This panel closes the lower front of a driverless pallet truck. It carries the operating buttons and the charging contacts, and comes off when the drive wheel is changed. In mm: x from the centre line, y back from the front, z from the floor.

- Above it the front panel ends at y = 0, z = 459, 386 wide.
- Below, it lies on a frame face at y = 57, which has an arch 260 wide and 240 high. From x = ±206 the frame turns back at 23 degrees on each side.
- Four M4 posts end at y = 24: x = ±141, z = 311 and x = ±122, z = 263.
- A 2 thick button plate lies on it, front at y = 19, with M4 screws at (±23, 415) and (±43, 326). Its devices, up to 30 across behind, sit at (0, 396), (0, 351), (±60, 292) and (±120, 292).
- Live 16 mm posts pass at (±83.5, 96). Insulating bushes, 9 across, pass at (±50.5, 119), (±116.5, 73) and (±55, 60).
- The dock presses on the contacts with 160 N in all.
- 20 a year.

Buttons and contacts need faces at different depths, and one folded sheet can give both. The upper face stands at y = 21 behind the button plate. A sloping step leads back to the lower face at y = 54, which lies on the frame. A lip at the top reaches toward the front panel, and short wings at 23 degrees close the sides.

The arch leaves the lower face unsupported exactly where the dock presses. As a plain strip 160 mm high over 260 mm, 3 mm steel gives way about 0.8 mm under 160 N; 2 mm would give 2.6 mm. So it is 3 mm DC01, laser cut, folded and powder coated.

Each live post gets a 26 mm hole, which leaves 5 mm of air all round. The bushes get 9.5 mm holes. Four 4.5 mm holes over the posts let the panel come off from outside. Four 5.4 mm holes take pressed-in nuts for the button plate, which stays on the panel.

The model, in CadQuery:

```python
"""Apron."""

from math import atan2, cos, hypot, radians, sin, tan
import cadquery as cq

HEM = 38
FRONT_HALF = 193
FRONT_Z = (459, 764.5)
CHEEK_ANGLE = 23
APRON_T, APRON_Y, APRON_Z, APRON_HALF, APRON_WING = 3, 54, 199, 206, 33
DESK_Y, DESK_Z, DESK_HALF = 21, (224, 439), 204  # the apron's recessed control face
CONTROL_SCREWS, APRON_SCREWS = [(23, 415), (43, 326)], [(141, 311), (122, 263)]  # the outer ones go on through the apron, and hold it to the frame
BAR_AT = (83.5, 96)
BAR_SCREW = (33, -23)
PAD_AT = (55, 60)
BAR_POST_WAY = (17, 26)
CLEAR = {3: 3.4, 4: 4.5, 5: 5.5, 6: 6.6, 8: 9, 10: 11}  # ISO 273
CLINCH = {4: (5.4, 7.9, 2), 6: (8.7, 11, 4)}  # self-clinching nuts: hole, body, height


def mirrored(half):
    return [*half, *[(-p[0], *p[1:]) for p in reversed(half)]]


FRONT_STOP, LIFT_BUTTONS, RESET, SELECTOR, *SOCKETS = [(0, 396), (0, 351), (-60, 292), (60, 292), (120, 292), (-120, 292)]
CONTACT_SEATS = [(BAR_AT[0] + k * BAR_SCREW[0], BAR_AT[1] + k * BAR_SCREW[1]) for k in (-1, 1)] + [PAD_AT]


def fold(plane, line, half, t=APRON_T, r=APRON_T):
    """Sheet metal from the line of its outer face, with its thickness to the left of the line and bends of
    inner radius r. It reaches half to each side of the plane."""
    front = [cq.Vector(*p) for p in line]
    ways = [(b - a).normalized() for a, b in zip(front, front[1:])]
    normals = [cq.Vector(-w.y, w.x) for w in ways]
    back = [
        p + (m + n) * (t / (1 + m.dot(n)))
        for p, m, n in zip(front, normals[:1] + normals, normals + normals[-1:])
    ]
    sheet = cq.Workplane(plane).polyline(front + back[::-1]).close().extrude(half, both=True)
    for p, q, m, n in zip(front[1:-1], back[1:-1], normals, normals[1:]):
        inner, outer = (q, p) if m.cross(n).z > 0 else (p, q)
        for corner, radius in ((inner, r), (outer, r + t)):
            spot = plane.toWorldCoords(corner).toTuple()
            sheet = sheet.edges(cq.selectors.NearestToPointSelector(spot)).fillet(radius)
    return sheet


INSULATOR = [(9, -2.5), (9, 0), (17, 0), (17, 3)]

# the lip narrows from its bend to its top edge
lip_half, lip_y, lip_z = FRONT_HALF - 2, 3.5, FRONT_Z[0] - 2.5
lip_rise, lip_run = lip_z - DESK_Z[1], DESK_Y - lip_y
lip_length = hypot(lip_rise, lip_run)
lip_setback = APRON_T * tan(atan2(lip_run, lip_rise) / 2)
bend_half = DESK_HALF - (DESK_HALF - lip_half) * lip_setback / lip_length
lip_plane = cq.Plane(origin=(0, DESK_Y, DESK_Z[1]), xDir=(1, 0, 0), normal=(0, -lip_rise, -lip_run))
lip_outline = (
    cq.Workplane(lip_plane)
    .polyline(mirrored([(lip_half, lip_length), (bend_half, lip_setback), (bend_half, -40)]))
    .close()
    .extrude(40, both=True)
)
lip = fold(
    cq.Plane.named("YZ"),
    [(lip_y, lip_z), (DESK_Y, DESK_Z[1]), (DESK_Y, DESK_Z[1] - 20)],
    bend_half,
).intersect(lip_outline)

# desk, step and the middle of the apron
desk = fold(
    cq.Plane.named("YZ"),
    [(DESK_Y, DESK_Z[1] - lip_setback), (DESK_Y, DESK_Z[0]), (APRON_Y, APRON_Z), (APRON_Y, HEM)],
    DESK_HALF,
)

# the full width of the apron, between the bends
cheek = radians(CHEEK_ANGLE)
knee = APRON_HALF + APRON_T * tan(cheek / 2)
wing_setback = 2 * APRON_T * tan(cheek / 2)
apron_half = knee - wing_setback
apron_top = APRON_Z - APRON_T * tan(atan2(APRON_Y - DESK_Y, DESK_Z[0] - APRON_Z) / 2)
front = cq.Workplane("XY", origin=(-apron_half, APRON_Y, HEM)).box(
    2 * apron_half, APRON_T, apron_top - HEM, centered=False
)

# wings
tip = (knee + APRON_WING * cos(cheek), APRON_Y + APRON_WING * sin(cheek))
wing_low = HEM + (69 - HEM) * wing_setback / APRON_WING
wing_high = APRON_Z - 3 + (204 - (APRON_Z - 3)) * wing_setback / APRON_WING
wing_plane = cq.Plane(origin=(knee, APRON_Y, 0), xDir=(cos(cheek), sin(cheek), 0), normal=(sin(cheek), -cos(cheek), 0))
wing_outline = (
    cq.Workplane(wing_plane)
    .polyline([
        (-40, wing_low),
        (wing_setback, wing_low),
        (APRON_WING, 69),
        (APRON_WING, 204),
        (wing_setback, wing_high),
        (-40, wing_high),
    ])
    .close()
    .extrude(40, both=True)
)
wing = fold(cq.Plane.named("XY"), [(knee - 20, APRON_Y), (knee, APRON_Y), tip], 250).intersect(wing_outline)

apron = desk.union(lip).union(front).union(wing).union(wing.mirror("YZ"))

control_face = cq.Workplane("XZ", origin=(0, DESK_Y, 0))
apron = (
    apron
    .cut(
        control_face.pushPoints([FRONT_STOP, LIFT_BUTTONS, RESET, SELECTOR])
        .placeSketch(cq.Sketch().rect(31, 33).vertices().fillet(4))  # for the contact blocks
        .extrude(-APRON_T)
    )
    .cut(control_face.pushPoints(SOCKETS).circle(33 / 2).extrude(-APRON_T))
    .cut(control_face.pushPoints(mirrored(CONTROL_SCREWS)).circle(CLINCH[4][0] / 2).extrude(-APRON_T))
    .cut(control_face.pushPoints(mirrored(APRON_SCREWS)).circle(CLEAR[4] / 2).extrude(-APRON_T))
)

charge_face = cq.Workplane("XZ", origin=(0, APRON_Y, 0))
apron = (
    apron
    .cut(charge_face.pushPoints(mirrored(CONTACT_SEATS)).circle((INSULATOR[0][0] + 0.5) / 2).extrude(-APRON_T))
    .cut(charge_face.pushPoints(mirrored([BAR_AT])).circle(BAR_POST_WAY[1] / 2).extrude(-APRON_T))
)

result = apron
```
